A toy robot's vertical drive shaft needs a housing on the gearbox's front face, in view through the clear body. Datum: that face, and on it the middle and height of the cross shaft. All in mm.

- Drive shaft: 2.5 across, 27 out, 360 rpm; a jam pushes it sideways with 9 N at height 29. A gear's hub rests on the housing at height 22.2.
- Cross shaft: 3 across, level, 12.5 out. Gearbox keepers, 7.1 to 8.8 each side, back its rear half; they are 5.2 high at the tip and 6.7 at the face. Its gear, 23.2 across, needs room inside.
- Locating blocks on the face, 2.5 high: one 17.9 wide, top at 20.85; one 14.5 wide, bottom at -12.55.
- Holes 2.5 across at (±11.8, 17.2) and (±9.4, -13.7), reached from inside the gearbox.
- Cranks: hubs from 9.2 each side, discs 24.4 across from 11.6.
- Body wall: 37 out.

100,000 a year.

One hollow cover can hold both shafts, though it hides the gear on the cross shaft. It is moulded in acetal, so its own walls serve as bearings and no bushes are needed.

The mould opens toward the gearbox, and two side pins form the drive shaft's 2.7 mm bores in the top and bottom walls. These walls are 1.6 mm thick and 28 mm apart. The jam load overhangs the top one by 7.6 mm, so it carries about 11 N on 2.5 × 1.6 mm, or 2.8 MPa.

The cross shaft has to be laid in with its gear on. So each side wall has an open slot ending in half a 3.3 mm bore, and the keepers close the other half with 0.2 mm of play above and below.

The rim fits round the locating blocks with 0.05 mm a side, which sets the bores square. Four posts with 1.75 mm pilots take screws from inside the gearbox. The grille and bars on the front are for show.

CAD program (CadQuery, mm):

```python
"""Shaft housing. The brief's datum lies at x = 0, y = 15, z = 108; outward from the gearbox is -Y, and up is +Z."""

import math
import cadquery as cq

pin_taper = 0.6  # draft of the screw posts and their pilots; the shafts' bores have none
shut_taper = 3.5  # draft of edges along which the mould's halves shut on each other
cove = 0.8
wall = 1.6
running = 0.2  # play of a moulded bore on a shaft
main_shaft_d = 2.5
small_pilot_d = 1.75
small_boss_d = 4.6
case_front = 15
bevel_z, shaft_y = 144, -12
fine = 0.5
wheel_teeth = 30
large_teeth = 42
idler_z = bevel_z - fine * (wheel_teeth + large_teeth) / 2
crank_z = idler_z - fine * (wheel_teeth + large_teeth) / 2
housing_screws = [(s * x, z) for x, z in ((11.8, 125.2), (9.4, 94.3)) for s in (1, -1)]
housing_top, housing_bottom, housing_front, housing_foot = 130.5, 99, -19, 93.8
housing_head_x = 10.6
housing_foot_x = 8.9
crank_y = 2.5
cross_shaft_d = 3
split_bearing_d, keeper = cross_shaft_d + 0.3, 2.6  # half in the housing, half in the gearbox


def tan(angle):
    return math.tan(math.radians(angle))


def mirrored(half):
    return [*half, *((-u, v) for u, v in reversed(half) if u)]


def rect(u0, u1, v0, v1):
    return [(u0, v0), (u1, v0), (u1, v1), (u0, v1)]


def counterclockwise(outline):
    area = sum(a[0] * b[1] - b[0] * a[1] for a, b in zip(outline, [*outline[1:], outline[0]]))
    return list(outline) if area > 0 else list(reversed(outline))


def inset(outline, by):
    """The outline with every side moved inward, corners mitred."""
    points = [cq.Vector(u, v, 0) for u, v in counterclockwise(outline)]
    moved = []
    for a, b, c in zip([points[-1], *points], points, [*points[1:], points[0]]):
        m, n = (cq.Vector(0, 0, 1).cross(side.normalized()) for side in (b - a, c - b))
        corner = b + (m + n) * (by / (1 + m.dot(n)))
        moved.append((corner.x, corner.y))
    return moved


def pad(outline, start, end, angle):
    """Extrudes a convex (x, z) outline from y = start to y = end, narrowing by the draft angle."""
    return (
        cq.Workplane("XZ", origin=(0, start, 0))
        .polyline(counterclockwise(outline))
        .close()
        .extrude(start - end, taper=angle)
    )


def at_screws(profile):
    """Revolves a profile of (radius, depth from the case front) about each housing screw."""
    pin = cq.Workplane("XZ").polyline(profile).close().revolve(360, (0, 0, 0), (0, 1, 0)).val()
    return (
        cq.Workplane("XZ", origin=(0, case_front, 0))
        .pushPoints(housing_screws)
        .eachpoint(lambda loc: pin.moved(loc), True)
    )


def housing_body(skin):
    # the head's flare runs on into the neck
    flare = mirrored([(housing_head_x, housing_top), (housing_head_x, 117.3), (4.8, 109.7)])
    neck = rect(-7.7, 7.7, housing_bottom - 0.5, 121)
    foot = rect(-housing_foot_x, housing_foot_x, housing_foot, 121)
    body = pad(inset(flare, skin), case_front, housing_front + skin, 0.8).union(
        pad(inset(neck, skin), case_front, housing_front + skin, 0.8)
    )
    if not skin:
        body = body.faces("<Y").edges().chamfer(0.8)
    return body.union(pad(inset(foot, skin), case_front, -9.3 + skin, 0.8))


def inside_corners(skin):
    """Selects the inside corners of a housing body: under the flare, and where the neck leaves the foot."""
    under_flare = cq.selectors.BoxSelector((-9, -17, 113), (9, 14, 116.5))
    round_neck = cq.selectors.BoxSelector((skin - 8, -10, 98), (8 - skin, -7.5, 112))
    return under_flare + round_neck


housing = housing_body(0).edges(inside_corners(0)).fillet(cove)

# screw posts
post_r = small_boss_d / 2
housing = housing.union(
    at_screws([(0, 0), (post_r, 0), (post_r - 7.5 * tan(pin_taper), 7.5), (0, 7.5)])
)

housing = housing.union(
    pad(mirrored([(6.8, 126.5), (5.2, 118.8)]), housing_front, housing_front - 2.2, 8)  # grille
)
housing = housing.union(
    pad(rect(-3.4, 3.4, housing_bottom + 2, 116.4), housing_front, housing_front - 0.9, 20)
)
for z in range(102, 112, 2):
    for s in (1, -1):
        housing = housing.union(
            pad(rect(s * 4, s * 6.2, z, z + 1.1), housing_front, housing_front - 0.5, 15)
        )

# the room, its corners rounded except round its mouth
behind_mouth = cq.selectors.BoxSelector((-20, -20, 90), (20, 14, 135))
room = housing_body(wall).edges(behind_mouth - inside_corners(wall)).fillet(cove)
housing = housing.cut(room)

housing = housing.cut(
    pad(mirrored([(5.2, 125.2), (4.1, 120.1)]), housing_front - 2.2, housing_front - 0.2, 8)
)
for z in (121.6, 123.7):
    housing = housing.union(
        pad(rect(-4.9, 4.9, z - 0.5, z + 0.5), housing_front, housing_front - 1.2, 3)
    )

# pilot holes, with a lead-in chamfer
pilot_r, lead = small_pilot_d / 2, 0.25
housing = housing.cut(
    at_screws(
        [(0, 0), (pilot_r + lead, 0), (pilot_r, lead), (pilot_r - 6.2 * tan(pin_taper), 6.2), (0, 6.2)]
    )
)

# slots for the keepers of the cross shaft
slot = keeper + 0.2
slot_mouth = slot + (case_front - crank_y) * tan(shut_taper)
housing = housing.cut(
    cq.Workplane("YZ")
    .polyline(
        [
            (crank_y, crank_z - slot),
            (case_front, crank_z - slot_mouth),
            (case_front, crank_z + slot_mouth),
            (crank_y, crank_z + slot),
        ]
    )
    .close()
    .extrude(10, both=True)
)

# bores of the cross shaft and the main shaft
housing = housing.cut(
    cq.Workplane("YZ", origin=(-10, crank_y, crank_z)).circle(split_bearing_d / 2).extrude(20)
)
housing = housing.cut(
    cq.Workplane("XY", origin=(0, shaft_y, housing_bottom - 2))
    .circle((main_shaft_d + running) / 2)
    .extrude(housing_top + 1 - (housing_bottom - 2))
)

result = housing
```
